When a robot joint loses power, a 7 mm pin rises parallel to the motor's axis, 31.5 mm from it, and must catch this piece, which turns with the motor behind a 101:1 gear; the joint may then move by no more than 0.7°. It sits on a 29.9 mm hub between two friction linings of 30.4 mm bore and 42 mm outside, which let it slip at 2 N m, and it must always clear a 2 mm push rod on the pin's axis. The pin's top rises 2.5 mm, from 0.5 mm under the lower lining's upper face, and 9,000 pieces a year run dry in a closed housing.

A flat star does this with one stamping. Six arms give a pitch of 60° at the motor, which is 60 / 101 = 0.6° at the joint. Five would give 0.71° and miss the limit.

The tips reach a 30 mm radius. That leaves 0.5 mm to the push rod and still overlaps the pin by 2 mm. The star is 2 mm thick, so the risen pin covers its whole edge.

The linings slip at 2 N m. The pin meets an arm's rounded corner aslant, at a lever of about 25 mm, so it presses with up to 2 / 0.025 = 80 N. On an arm 9 mm wide, 7 mm from its root, that bends with 80 × 7 × 6 / (2 × 9²) = 21 MPa. Wear at the edges matters more, so it is C45, hardened. The 30.2 mm bore turns freely on the hub. Arm roots have 2 mm fillets and tips 0.8 mm.

CAD program (build123d, mm):

```python
"""Large brake star."""

import math
from collections import namedtuple
from build123d import *

Plug = namedtuple("Plug", "series spot angle lead")  # a JST socket on a board, and the free length of the wires at its plug


class Large:
    name = "Large"
    r, port_r, wall, blend = 59, 58, 2.8, 5
    port, end, out = 61, -62, -76  # lip of the side port, end of the barrel, lip of the next link
    rim, rim_slope = 43, 16
    cap_top, cap_slope, cap_lean, cap_round, cap_wall = 60.5, 10, 13, 5, 2.2
    band = 13
    # Keyhole coupling
    flange_r, flange_t, sink, neck_r, port_bore, spigot_r, hollow = 56.5, 5, 1.5, 45, 44, 43.5, 40
    m, coupling_r, group, group_pitch, coupling_screw, tap, keyhole, boss_r = 4, 50, 5, 22.5, 14, 9.5, 9, 4
    alignment_at, alignment_back, alignment_r, alignment_screw, alignment_boss = 90 + 1.5 * group_pitch, 4.5, 57.8, 20, 5.4  # the alignment screw's angle, distance behind the lip, seat, length and boss
    # Strain wave gear, size 25
    gear, gear_r, seat, brim, outer_ring, ring, ring_r, pitch_r, cam_bore = 25, 55, -31, 3, 19.5, 11, 42.5, 31.75, 28
    gear_screws, gear_screw_r, gear_screw, ring_screw_r, ring_screw, ring_screw_sink = 12, 51, 30, 38.5, 25, 4.5
    # Motor and shaft
    stator_r, stack_z, stack, winding, gap_r, rotor_bore, sleeve = 42.5, -23, 18, 6, 26, 30, 3.2
    bearing, bearing_z, lip_bore, rear_wall, lip = (6805, 25, 37, 7), 2.5, 31, 4, 12.5
    shaft_bore, press, axle, axle_bore, bush, bush_bore = 21, 0.03, 19, 16, 22, 19.14
    shield_r, shaft_seal = 47.5, (37, 4)
    # Brake, encoders and board
    hub, hub_face, star_t, star_arms, arm_w, clip = 30, 14.5, 2, 6, 9, (28.6, 1.5)
    lining_d, lining_t, spring_d, spring_high, spring_free, spring_force = 42, 0.8, 36.4, 1.5, 3.6, 160  # two faces at a friction of 0.35 slip at 2 N m
    post_z, riser, board_r, disc_r, pin_long, guide_deep = 9, 15, 54.2, 25, 10.5, 10.7
    posts = [(37, 35, 18), (37, -35, 18), (-32, 35, 6), (-32, -35, 6)]  # x, y, last standoff
    dowel_at, dowel_gap, cap_ribs, cap_rib = 105, 0.3, (25, 85, 148), 4
    reader_at, solenoid_at, key_at, notch = 180, 108, 205, (44, 14)
    plugs = {"axle power": Plug("VH", (34, 3), 90, 50), "port power": Plug("VH", (35, -15), 90, 38), "axle bus": Plug("PH", (14, -46), 0, 70), "port bus": Plug("PH", (43.5, -24), 90, 45),
             "motor": Plug("VH", (36, 20), 90, 77), "wrist power": Plug("XH", (1, -46), 0, 68)}
    rated, peak = 108, 150  # N m; the gear bears 67 at 2000 rpm, a mean of 108, peaks of 157, and 284 in an emergency stop


class Small:
    name = "Small"
    r, port_r, wall, blend = 38, 37.2, 2.7, 5
    port, end, out = 46.7, -45, -53
    rim, rim_slope = 23.5, 22
    cap_top, cap_slope, cap_lean, cap_round, cap_wall = 54.5, 0, 3.6, 5, 2
    band = 7
    # Keyhole coupling
    flange_r, flange_t, sink, neck_r, port_bore, spigot_r, hollow = 36, 3.5, 1, 27.5, 27, 26, 17.5
    alignment_at, alignment_back, alignment_r, alignment_screw, alignment_boss = 0, 3.7, 37, 14, 6.4
    m, coupling_r, group, group_pitch, coupling_screw, tap, keyhole, boss_r = 3, 31.5, 4, 30, 10, 7, 7, 3.5
    # Strain wave gear, size 14
    gear, gear_r, seat, brim, outer_ring, ring, ring_r, pitch_r, cam_bore = 14, 35, -20, 2.5, 14, 7.5, 25, 17.8, 18
    gear_screws, gear_screw_r, gear_screw, ring_screw_r, ring_screw, ring_screw_sink = 8, 32, 22, 22, 20, 3.5
    # Motor and shaft
    stator_r, stack_z, stack, winding, gap_r, rotor_bore, sleeve = 25, -14.5, 10, 4, 15, 20, 2.6
    bearing, bearing_z, lip_bore, rear_wall, lip = (6802, 15, 24, 5), 1, 20, 3, 7.5
    shaft_bore, press, axle, axle_bore, bush, bush_bore = 11.5, 0.02, 10, 8, 12, 10.12
    shield_r, shaft_seal = 29, (26, 4)
    # Brake, encoders and board
    hub, hub_face, star_t, star_arms, arm_w, clip = 20, 9, 1.5, 4, 6, (19, 1.2)
    lining_d, lining_t, spring_d, spring_high, spring_free, spring_force = 28, 0.5, 24.4, 1, 2.4, 40  # two faces at a friction of 0.35 slip at 0.34 N m
    post_z, riser, board_r, disc_r, pin_long, guide_deep = 7, 10, 34.2, 15, 6.5, 7
    posts = [(30.3 * math.cos(math.radians(a)), 30.3 * math.sin(math.radians(a)), 13) for a in (60, 180, 300)]
    dowel_at, dowel_gap, cap_ribs, cap_rib = 112.5, 1.5, (22, 76, 152), 3
    reader_at, solenoid_at, key_at, notch = 232, 132, 160, (26, 10)
    plugs = {"axle power": Plug("XH", (1, 28.5), 0, 55), "port power": Plug("XH", (22, -16.6), 90, 41), "axle bus": Plug("PH", (3, -28), 0, 55), "port bus": Plug("PH", (20.5, -3), 90, 41),
             "motor": Plug("XH", (22, 16.6), 90, 62)}
    rated, peak = 11, 28  # N m; the gear bears 7.8 at 2000 rpm, a mean of 11, peaks of 28, and 54 in an emergency stop


BOARD_T, STANDOFF, TOP_PLATE_T = 1.6, 15, 1
DISC_RISE = 4.4
READER_HIGH = 8.4
SOLENOID_OUT = 6.5
PLUNGER = 2
BRAKE_GAP = 0.5
PIN_OVERTRAVEL = 0.5  # room under the brake pin, so that the solenoid's plunger always reaches its own seat
PRESSURE_RING_T = 1
SHIELD_T = 1
LEAD_IN = 0.5
SHIELD_SUNK = 0.2  # the grease shield lies behind the gear's seat, so that the gear is clamped on metal alone
for j in (Large, Small):
    j.face = j.out - j.sink  # the output flange sinks into the next link's port
    j.outer_z = j.seat - j.brim - j.outer_ring
    j.ring_z = j.outer_z - j.ring
    j.front_z = j.ring_z - j.bearing[3]
    j.stack_top = j.stack_z + j.stack
    j.bearing_top = j.bearing_z + j.bearing[3]
    j.board_z = j.post_z + j.riser
    j.board_top = j.board_z + BOARD_T
    j.dowel_r, j.dowel_z = j.board_r - 3, j.board_z - j.dowel_gap
    j.disc_z = j.board_top + DISC_RISE
    j.magnet_z = j.board_top + READER_HIGH
    j.plate_z = j.board_top + STANDOFF
    j.plate_top = j.plate_z + TOP_PLATE_T
    j.star_z = j.hub_face + j.lining_t
    j.pressure_z = j.star_z + j.star_t + j.lining_t
    j.clip_z = j.pressure_z + PRESSURE_RING_T + j.spring_high
    j.star_r = j.disc_r + SOLENOID_OUT - PLUNGER / 2 - BRAKE_GAP
    j.pin_top = j.star_z - BRAKE_GAP
    j.pin_z = j.pin_top - j.pin_long
    j.pin_floor = j.pin_z - PIN_OVERTRAVEL
    j.guide_top = j.pin_floor + j.guide_deep
    j.shield_z = j.seat + SHIELD_SUNK
    j.seal_z = j.shield_z + SHIELD_T - j.shaft_seal[1] - LEAD_IN
j = Large

root = j.lining_d / 2 + 1
with BuildPart() as star:
    with BuildSketch() as sketch:
        Circle(root)
        with PolarLocations(j.star_r / 2, j.star_arms, j.solenoid_at + 180 / j.star_arms):
            Rectangle(j.star_r, j.arm_w)
        Circle(j.star_r - 0.01, mode=Mode.INTERSECT)
        fillet([v for v in sketch.vertices() if math.hypot(v.X, v.Y) > root + 1 and abs(v.Y) > 0.01], 0.8)
        fillet([v for v in sketch.vertices() if abs(math.hypot(v.X, v.Y) - root) < 0.01], 2)
        Circle(j.hub / 2 + 0.1, mode=Mode.SUBTRACT)
    extrude(amount=j.star_t)

result = star.part
```
